- Steel core of the right leg of a U-shaped handle, which clamps an instrument's lid. It carries the hand's force from the plastic grip to the pivot pin.
- Datum: the pivot axis and the outer end of a 13 mm spacer on it, with the handle down.
- The pin, of 303 stainless steel, has 9.95 mm diameter and flats 7 mm apart, parallel to the handle. It ends 1.6 mm outside the spacer, is tapped M4 there, and the arm must turn it without noticeable play.
- The grip has two screw bosses, 133 mm forward, 12 and 24 mm inward of the spacer's end. Their lower faces are 1 mm below the axis.
- The lid's nose crests 105.6 mm forward and 13 mm below the axis. The arm must stop the handle there.
- Load: 50 N up or down at the grip, 132 mm forward, possibly all on this arm.
- The hollow leg leaves 14.5 mm round the pivot and 11.5 mm above the axis at the front.
- 2,000 a year; wiped with ethanol.

A plastic leg alone would have to drive the pin through a small keyed hole. A steel arm does this in 2 mm of width. It is laser cut from S355, bent once and zinc plated.

The strip stands on edge and is about 21 mm deep at the pivot, where bending is greatest: 50 N x 132 mm / 146 mm³ = 45 MPa across the keyhole.

The keyhole's flats are pressed far harder. The pin fills them 7.1 mm wide and 1.6 mm deep, so 6.6 Nm gives 6 x 6600 / (1.6 x 7.1²) = 490 MPa at their edges, and S355 yields at 355 MPa. The edges give a little, until the pressure evens out at 4 x 6600 / (1.6 x 7.1²) = 327 MPa. The arm holds, but its play may grow if it often takes the full 50 N alone. The pin is worse off: its 303 stainless steel yields at about 240 MPa, so its flats are crushed first. It must be of a harder stainless steel, such as aged 17-4 PH, which yields above 700 MPa.

The keyhole is broached to 7.05 mm over the flats, because the handle magnifies play. 0.05 mm on flats 7.1 mm wide is 0.4 degrees each way, or about 2 mm of free travel at the grip. That would be felt, so the clamped joint must take it up. At 2 mm thick, the arm stands 0.4 mm proud of the pin's end, so a washer and screw clamp it against the spacer. With 1.5 kN from the screw, friction there holds 1500 N x 0.15 x 5.8 mm = 1.3 Nm, or 10 N at the grip. A harder pull on this arm, or a loose screw, lets the play through. So at 50 N the arm as drawn misses the need for no noticeable play. The keyhole must be broached after plating, with at most 0.01 mm of clearance on the pin's flats: that leaves 2 x 0.01 / 7.1 x 132 = 0.4 mm of travel at the grip, even if the joint slips.

At the front, a 16 mm wide tab is bent inward under the grip's bosses, with two 3.4 mm holes. A relief beside the tab ends above the bend, so the strip does not tear or bulge there.

A foot 10 mm long reaches down to the lid's nose and stops the handle metal to lid, not through the grip.

The model, in build123d:

```python
"""Right arm, with the handle down, in the instrument's coordinates: x to the right, y to the rear, z up.

The pivot axis lies at y = 70, z = 224; the spacer's outer end is at x = 112.
"""

import math
from build123d import *

X, Y, Z = Vector(1, 0, 0), Vector(0, 1, 0), Vector(0, 0, 1)
CUT, KEEP = Mode.SUBTRACT, Mode.INTERSECT
MEDIUM = 2
M3_CLEAR = 3.4
DECK = 175
BLOCK_Y = 70
HINGE = (177, 196)
UNDERSIDE = DECK + 1
NOSE, NOSE_R, NOSE_TOP_R = (-16, UNDERSIDE + 40), 40, 15
NOSE_TIP = NOSE[0] - math.sqrt(NOSE_R**2 - (NOSE[1] - HINGE[1]) ** 2)
NOSE_TOP = (NOSE_TIP + NOSE_TOP_R, HINGE[1] + NOSE_TOP_R)
PIVOT = (BLOCK_Y, 224)
PIVOT_D = 10
PIVOT_FLATS = 7
KEYHOLE = (PIVOT_D + 0.2, PIVOT_FLATS + 0.05)  # the flats are broached
ARM_X, ARM_TAB, ARM_SCREWS = 112, 221, [(x, -63) for x in (88, 100)]


def across(profile, x0=-160, x1=160):
    """A side view, drawn in y and z, from x0 to x1."""
    with BuildPart() as bar:
        with BuildSketch(Plane.YZ.offset(x0)):
            add(profile)
        extrude(amount=x1 - x0, dir=X)
    return bar.part


def along(profile, y0, y1):
    """A front view, drawn in x and z, from y0 to y1."""
    with BuildPart() as bar:
        with BuildSketch(Plane.XZ.offset(-y0)):
            add(profile)
        extrude(amount=y1 - y0, dir=Y)
    return bar.part


def outline(*corners):
    """A polygon; a third number rounds that corner."""
    turn = sum(a[0] * b[1] - a[1] * b[0] for a, b in zip(corners, corners[1:] + corners[:1]))
    with BuildSketch() as shape:
        Polygon(*[c[:2] for c in (corners if turn > 0 else corners[::-1])], align=None)
        for x, y, radius in (c for c in corners if len(c) > 2):
            fillet(shape.vertices().sort_by_distance((x, y))[0], radius)
    return shape.sketch


def bent(t, *corners):
    """The section of a bent sheet, which lies to the left of the line through the corners."""
    line = [Vector(c) for c in corners]
    normals = [Z.cross(b - a).normalized() for a, b in zip(line, line[1:])]
    near, far = [], []
    for point, a, b in zip(line, normals[:1] + normals, normals + normals[-1:]):
        other, turn = point + (a + b) * (t / (1 + a.dot(b))), a.cross(b).Z
        radii = [(), ()] if abs(turn) < 1e-9 else [(2 * t,), (t,)] if turn > 0 else [(t,), (2 * t,)]
        near.append((point.X, point.Y, *radii[0]))
        far.append((other.X, other.Y, *radii[1]))
    return outline(*near, *far[::-1])


def double_d(d, flats):
    with BuildSketch() as shape:
        Circle(d / 2)
        Rectangle(d + 2, flats, mode=KEEP)
    return shape.sketch


keyhole = KEYHOLE

y, z = NOSE_TOP
front, back, top, rear = -71, -55, PIVOT[1] + 11, PIVOT[0] + 10.5
relief = [(back, ARM_TAB), (back, ARM_TAB + 5.2, 1), (back + 5, ARM_TAB + 5.2, 3)]
foot = [(y - 5, z, 2), (y + 5, z, 2), (y + 9, 215.6, 4)]  # stops the handle on the lid's nose
with BuildSketch() as side:
    add(outline((front, ARM_TAB), *relief, *foot, (rear, 213.5, 10), (rear, top, 10), (front, top, 3)))
    with Locations(PIVOT):
        add(double_d(*keyhole), mode=CUT)
with BuildPart() as arm:
    add(along(bent(MEDIUM, (82, ARM_TAB), (ARM_X + MEDIUM, ARM_TAB), (ARM_X + MEDIUM, 240)), front, back))
    with Locations((ARM_X + MEDIUM / 2, (back + rear) / 2, PIVOT[1])):
        Box(MEDIUM, rear - back, 30)
    add(across(side.sketch), mode=KEEP)
    with Locations(*[(x, y, ARM_TAB) for x, y in ARM_SCREWS]):
        Hole(M3_CLEAR / 2)

result = arm.part
```
